Each lift propeller of a drone is held down on its motor by four M4 cap screws on a 23 mm circle, and something must spread their pressure over the propeller's carbon hub. That hub is 46 mm across and 14 thick. A 10 mm pilot on the motor's axis stands 2 mm out of it. The motor's peak torque, 8.8 N m, should pass by friction between hub and motor, and thrust reaches 200 N. It spins at up to 5,200 rpm in the open air. Four rotors on each of 60 aircraft make 240 a year.

Friction has to carry 8.8 N m at a radius of 11.5 mm. With a coefficient of 0.2 that takes 8.8 / 0.0115 / 0.2 = 3.8 kN. Thrust pulls the hub away from the motor, so its 200 N come on top: 4.0 kN, or 1 kN a screw.

Under the bare screw heads this would press on the carbon with about 41 MPa. A disc of 36 mm spreads it over some 870 mm², or 4.6 MPa on average.

The disc is 3 mm 6061-T6, laser-cut and anodised against the weather. It reaches 3 mm beyond the screw heads and stays inside the hub's edge. The middle hole is 10.2 mm, so the pilot centres the disc as well as the propeller and it stays in balance. At 3 mm thick it also covers the pilot's 2 mm end. The four screw holes are 4.5 mm.

The part in OpenSCAD (millimetres):

```openscad
// Propeller clamp.

$fn = 96;

play = 0.2;  // of a tube or pin in a laser-cut hole
clear = 4.5;  // hole for an M4 screw
prop_pcd = 23;
pilot_d = 10;
clamp_t = 3;

d = 36;
count = 4;
eps = 0.01;

module hole(d) {
    translate([0, 0, -eps])
        cylinder(d = d, h = clamp_t + 2 * eps);
}

difference() {
    cylinder(d = d, h = clamp_t);
    hole(pilot_d + play);
    for (k = [0 : count - 1])
        rotate([0, 0, 360 * k / count])
            translate([prop_pcd / 2, 0, 0])
                hole(clear);
}
```
